Outer trunk of a small dancing toy robot. Origin on the floor between the feet; x left, y back, z up, in mm.
- Gear case inside: carries the trunk at (±21, −7.7, 114.95) by 2 mm screws from above; its roof is at z 112.7.
- Bottom plate: fills the open end at z 59.
- Shoulder hubs: 14 across, turning at y 2, z 107. Arms begin at x ±34.7.
- Chest panel: covers the front, 53 wide, from z 73.5 over the top. Hooks 4 wide, 1.1 thick, at x ±14, z 78 and x ±21.5, z 89 drop 1.7. Its power-button pocket, about 23 x 17 round x 0, z 103, reaches in through the trunk's front to y −25.6.
- Neck: screws at x ±9.6, y 0; lead 12.4 x 5 between.
- Backpack: screws from inside at x ±21.6, z 80 and 99; speaker magnet ends at y 28.4, z 89.5; wires at x −14.5, z 98.
- Board sockets, reached from the front: x −9 and 12.5, z 94.
- 100 N down at the neck. No joint on the sides. 100,000 a year.

A trunk without a joint on its sides has to be one cup. It is injection-moulded in ABS, drawn along its height, with a slide on each of the four sides for the openings. The wall is 1.8 mm and the sides have 0.9° of draft.

Two wells in the roof stand on the gear case and sink their screws. Under each neck screw a boss runs down to z 113, about 0.3 mm above the case, so a 100 N lean bends the roof only that far before the case takes it.

The shoulder holes are 15.2 mm, which clears the hubs by 0.6 mm all round; the shell is no bearing.

The chest panel hides the front, so the working openings go there: a 35 x 30 mm window to the sockets, which also lets in the power button's pocket, 5.5 mm driver holes in line with the backpack's screws, and four hook slots. A small boss on the back supports the speaker's magnet, and two forks under the roof hold its two 1 mm wires. Each gap is open downward and 0.9 mm wide, so that it pinches the wires one above the other; they take 2 mm of its depth, which is over 2.5 mm. A gap of 2.1 mm would take them side by side, but they fill only 2 mm of it and would drop out.

The model, in FreeCAD:

```python
"""Torso shell."""

import math
import FreeCAD as App
import Part
from FreeCAD import Vector

SHOULDER_Y, SHOULDER_Z = 2, 107
DRAFT = 0.6
PLAY = 0.1
PILOT_D, CLEAR_D, COUNTERBORE_D = 1.6, 2.3, 4.3
BOSS_D = 4.2
TUBE_D = 6.6
LEAD_IN = 0.3
NECK_SCREW_X = 9.6
NECK_HOLE_W, NECK_HOLE_D = 12.4, 5  # passes the head's plug
TORSO_WALL, TORSO_Z, TORSO_HALF, TORSO_BACK, TORSO_DRAFT, TORSO_EDGE_R = 1.8, 59, 34, 28.5, 0.9, 4.3
CHEST = [  # y, z on the centre line
    (-34.8, 53), (-34.1, 74), (-33, 89), (-31.3, 99.5), (-27.6, 109), (-23.6, 114.2),
    (-17.6, 118.2), (-10, 120.1), (0, 120.7), (15, 120.95), (34, 121.25),
]
CHEST_SAG = (4.2, 2)  # how far chest and top fall away at the sides
TORSO_BOW, TORSO_CORNER_R = 1.7, 6  # how far the sides bow out
TORSO_TOP = CHEST[8][1]
PANEL_HOOKS = [(s * x, z) for x, z in ((14, 78), (21.5, 89)) for s in (1, -1)]  # x, and z of the lower edge of each hook's slot
PANEL_HOOK_W = 4
PANEL_HOOK_T = 1.1
PANEL_DROP = 1.7
ACCESS_D = 5.5  # driver holes behind the chest panel
WINDOW_W, WINDOW_H, WINDOW_Z = 35, 30, 99  # behind the chest panel: head and speaker are plugged in through it
CLIP_YS, CLIP_Z = (-5, 12), 115.6  # forks under the roof that pinch the speaker's two wires, one above the other
ROOF_SCREW_X, ROOF_FLOOR = 21, 2.2  # two screws under the chest panel hold the shell down on the gear case
PACK_Z = 89.5
PACK_Y = 44.4
PACK_WALL = 1.7
PACK_SCREWS = [(sx * 21.6, PACK_Z + sz * 9.5) for sx in (1, -1) for sz in (1, -1)]
SPEAKER_DEPTH = 12.2
GASKET_T = 3
GASKET_SQUEEZE = 0.9
SPEAKER_Y, SPEAKER_SEAT_D = PACK_Y - PACK_WALL - GASKET_T + GASKET_SQUEEZE, 8  # its rim; the boss on which its magnet bears
SPEAKER_LEAD, SPEAKER_LEAD_D, SPEAKER_WIRE_D = (-14.5, 98), 7, 1  # x, z of its way through the back
SERVO_W = 12.2
SERVO_L = 22.6
ARM_SERVO_W = 8.4
CASE_WALL = 1.5
END_FLOAT = 0.15
HUB_D = 14
SHOULDER_ROOM = 0.6  # between the hub and the shell, which is no bearing
COUPLING_D = 12.6
CASE_FLOOR_Y = {-1: -SERVO_W / 2 - PLAY, 1: SERVO_L - SERVO_W / 2 + PLAY}
CASE_FRONT_Y = CASE_FLOOR_Y[-1] - CASE_WALL
CASE_TOP_Z = SHOULDER_Z + ARM_SERVO_W / 2 + PLAY + CASE_WALL
SHOULDER_BLOCK_HALF = COUPLING_D / 2 + END_FLOAT + CASE_WALL
ROOF_SEAT_Z = SHOULDER_Z + SHOULDER_BLOCK_HALF
X, Y, Z = Vector(1, 0, 0), Vector(0, 1, 0), Vector(0, 0, 1)
SIDES = (1, -1)


def tan(degrees):
    return math.tan(math.radians(degrees))


def facing_front(y):
    """An upright plane at y that looks forward; its second coordinate is z."""
    return App.Placement(Vector(0, y, 0), App.Rotation(X, 90))


def level(z):
    return App.Placement(Vector(0, 0, z), App.Rotation())


def rod(d, start, way, length, draft=0):
    """A cylinder, or a cone that narrows from its start by the draft."""
    if draft:
        return Part.makeCone(d / 2, d / 2 - length * tan(draft), length, start, way)
    return Part.makeCylinder(d / 2, length, start, way)


def rounded(w, h, r, at=(0, 0)):
    """The outline of a rectangle, with round corners if r is not 0."""
    x, y = at
    corners = [(1, 1), (-1, 1), (-1, -1), (1, -1)]
    if not r:
        points = [Vector(x + sx * w / 2, y + sy * h / 2, 0) for sx, sy in corners]
        return Part.makePolygon(points + points[:1])
    arcs = []
    for k, (sx, sy) in enumerate(corners):
        centre = Vector(x + sx * (w / 2 - r), y + sy * (h / 2 - r), 0)
        angles = [math.radians(90 * k + a) for a in (0, 45, 90)]
        arcs.append([centre + Vector(r * math.cos(a), r * math.sin(a), 0) for a in angles])
    edges = []
    for k in range(4):
        edges.append(Part.Arc(*arcs[k]).toShape())
        edges.append(Part.LineSegment(arcs[k][2], arcs[(k + 1) % 4][0]).toShape())
    return Part.Wire(edges)


def prism(w, h, r, at, plane, length, draft=0):
    """A rounded rectangle raised from a plane; it narrows by the draft."""
    foot = rounded(w, h, r, at)
    if draft:
        grow = -length * tan(draft)
        head = rounded(w + 2 * grow, h + 2 * grow, r + grow if r else 0, at)
        body = Part.makeLoft([foot, head.translated(Z * length)], True, True)
    else:
        body = Part.Face(foot).extrude(Z * length)
    return body.transformed(plane.toMatrix())


def pilot(mouth, way, depth):
    """The hole for a tapping screw, with its lead-in."""
    return [
        rod(PILOT_D + PLAY / 2, mouth, way, depth, DRAFT),
        rod(PILOT_D + 2 * LEAD_IN, mouth, way, LEAD_IN * 1.5, 45),
    ]


def boss(mouth, way, length):
    """A screw boss that runs from its mouth to the wall behind it."""
    return rod(BOSS_D, mouth, way, length, -DRAFT)


def chest_body(inset=0):
    """The crowned chest and shoulders, wider and deeper than the torso."""
    curve = Part.BSplineCurve()
    curve.interpolate([Vector(0, y, z) for y, z in CHEST])
    line = curve.toShape()
    length = curve.length()
    points = []
    for k in range(31):
        u = curve.parameterAtDistance(length * k / 30, curve.FirstParameter)
        points.append(line.valueAt(u) + line.tangentAt(u).cross(X) * inset)
    corner = Vector(0, points[-1].y, points[0].z)
    crown = Part.BSplineCurve()
    crown.interpolate(Points=points, Parameters=[float(k) for k in range(31)])
    profile = Part.Wire([
        crown.toShape(),
        Part.LineSegment(points[-1], corner).toShape(),
        Part.LineSegment(corner, points[0]).toShape(),
    ])
    reach = 1.3
    sections = [
        profile.translated(Vector(s * reach * TORSO_HALF, (s * reach) ** 2 * CHEST_SAG[0], -((s * reach) ** 2) * CHEST_SAG[1]))
        for s in (-1, 0, 1)
    ]
    return Part.makeLoft(sections, True, False, False, 8)


def torso_plan(inset, rise):
    """The torso's outline at a height above its lower edge, drawn in by the draft."""
    half, back, front = TORSO_HALF - inset, TORSO_BACK - inset, -1.4 * TORSO_BACK
    bowed = lambda y: half - TORSO_BOW * (y / TORSO_BACK) ** 2
    start = Vector(bowed(front), front, 0)
    side = Part.Arc(start, Vector(half, 0, 0), Vector(bowed(back), back, 0)).toShape().Curve
    centre, side_r, corner_r = side.Center, side.Radius, TORSO_CORNER_R - inset
    corner_y = back - corner_r
    corner = Vector(centre.x + math.sqrt((side_r - corner_r) ** 2 - (corner_y - centre.y) ** 2), corner_y, 0)
    drawn_in = rise * tan(TORSO_DRAFT)

    def on_arc(middle, way, radius):
        return middle + way * ((radius - drawn_in) / way.Length)

    p = [
        on_arc(centre, start - centre, side_r),
        on_arc(centre, X, side_r),
        on_arc(centre, corner - centre, side_r),
        on_arc(corner, X + Y, corner_r),
        on_arc(corner, Y, corner_r),
    ]
    q = [Vector(-v.x, v.y, 0) for v in p]
    outline = [
        Part.Arc(p[0], p[1], p[2]),
        Part.Arc(p[2], p[3], p[4]),
        Part.LineSegment(p[4], q[4]),
        Part.Arc(q[4], q[3], q[2]),
        Part.Arc(q[2], q[1], q[0]),
        Part.LineSegment(q[0], p[0]),
    ]
    return Part.Wire([e.toShape() for e in outline]).translated(Z * (TORSO_Z + rise))


def torso_body(inset=0):
    body = Part.makeLoft([torso_plan(inset, 0), torso_plan(inset, 70)], True, True)
    body = body.common(chest_body(inset)).removeSplitter()
    crown = max((f for f in body.Faces if isinstance(f.Surface, Part.BSplineSurface)), key=lambda f: f.Area)
    return body.makeFillet(TORSO_EDGE_R - inset, [e for e in crown.Edges if e.CenterOfMass.z > TORSO_Z + 1])


def front_ways(reach=50):
    """Driver holes for the backpack's screws, slots for the chest panel's hooks, and the window before the main board."""
    opening = prism(WINDOW_W, WINDOW_H, 4, (0, WINDOW_Z), facing_front(-18), reach, -DRAFT)
    high = PANEL_DROP + PANEL_HOOK_T + 6 * PLAY
    slots = [prism(PANEL_HOOK_W + 3 * PLAY, high, 0.3, (x, z + high / 2), facing_front(-22), reach) for x, z in PANEL_HOOKS]
    return [*[rod(ACCESS_D, Vector(x, -22, z), -Y, reach) for x, z in PACK_SCREWS], *slots, opening]


def neck_way(z, reach):
    """For the head's lead, through the roof and the chest panel."""
    return prism(NECK_HOLE_W, NECK_HOLE_D, 1, (0, 0), level(z), reach)


def back_ways(reach=50):
    return [
        *[rod(CLEAR_D, Vector(x, 25, z), Y, reach) for x, z in PACK_SCREWS],
        rod(SPEAKER_LEAD_D, Vector(SPEAKER_LEAD[0], 24, SPEAKER_LEAD[1]), Y, reach),
    ]


def shoulder_way(side, reach=50):
    return rod(HUB_D + 2 * SHOULDER_ROOM, Vector(side * 29, SHOULDER_Y, SHOULDER_Z), X * side, reach)


within, prop_z = torso_body(TORSO_WALL / 2), CASE_TOP_Z + 2 * PLAY
shell = torso_body().cut(torso_body(TORSO_WALL))
posts, holes = [], []
for s in SIDES:  # two wells stand on the gear case and take the roof's screws
    seat = Vector(s * ROOF_SCREW_X, CASE_FRONT_Y, ROOF_SEAT_Z)
    posts.append(rod(TUBE_D, seat, Z, 8, -DRAFT).common(within))
    holes.append(rod(CLEAR_D, seat, Z, ROOF_FLOOR))
    holes.append(rod(COUNTERBORE_D, seat + Z * ROOF_FLOOR, Z, 6, -DRAFT))
for y in CLIP_YS:
    for s in SIDES:
        # the gap between the 1 mm prongs is a little narrower than a wire
        at = (SPEAKER_LEAD[0] + s * (SPEAKER_WIRE_D - PLAY + 1) / 2, y)
        posts.append(prism(1, 3, 0, at, level(CLIP_Z), 6, -DRAFT).common(within))
posts.append(rod(SPEAKER_SEAT_D, Vector(0, SPEAKER_Y - SPEAKER_DEPTH, PACK_Z), -Y, 1))
holes += [*front_ways(), *back_ways(), shoulder_way(1), shoulder_way(-1), neck_way(TORSO_TOP - 4, 6)]
for s in SIDES:  # the neck's bosses come down on the gear case when the head is leant on
    posts.append(boss(Vector(s * NECK_SCREW_X, 0, prop_z), Z, TORSO_TOP - TORSO_WALL / 2 - prop_z))
    holes += pilot(Vector(s * NECK_SCREW_X, 0, TORSO_TOP - PLAY), -Z, TORSO_TOP - prop_z)

result = shell.fuse(posts).removeSplitter().cut(holes).removeSplitter()
Part.show(result)
```
